We need the supports that hold a stainless tank above the floor of a spill tray. Three identical ones share the job, 343 mm apart, so 60 a year. Heights are from the ground. The tray floor's upper face is at 12.7 mm. A polypropylene plate, 812 mm square and 12.7 mm thick, must lie level with its underside at 136.6 mm; the tank stands on it. Tray and plate are both polypropylene. A brim-full tank weighs 6 kN, and the middle support takes up to 3 kN of it, all the time and at up to 50 °C. Leaked acid or alkali may stand round the supports, and the tray is mopped out from the rear.

The gap to fill is 136.6 − 12.7 = 123.9 mm, and the load is a steady push. A strip of 12.7 mm polypropylene sheet set on edge does it, and welds to the tray below and the plate above.

Under the plate the middle strip sees 3,000 / (812 × 12.7) = 0.29 MPa, so creep is slight. Buckling is the other risk for a thin upright. Under a lasting load at 50 °C the modulus of polypropylene creeps down to about 200 MPa, and the strip would then take about 22 N per mm of length, against 4 N per mm here.

I make it 838 mm long, so it supports the plate over its whole depth and projects 13 mm at each end. Run front to back, the strips leave open channels, and spilled liquid can be drawn out to the rear. The router cuts them as plain rectangles from the same sheet as the tray.

The model, in OpenSCAD:

```openscad
// Plate bearer, drawn lying flat: its length is along x, and its height along y from the lower edge at y = 0.

$fn = 96;

SHEET = 12.7;
DECK_Z = 927;
UNDER_DECK = DECK_Z - SHEET;
TANK = 762;
STEEL = 3;
BATH_Z = UNDER_DECK - TANK;
BEARER_L = 838;
PLATE_Z = BATH_Z - STEEL - SHEET;
width = BEARER_L;
height = PLATE_Z - SHEET;
thickness = SHEET;

translate([-width / 2, 0, 0])
    cube([width, height, thickness]);
```
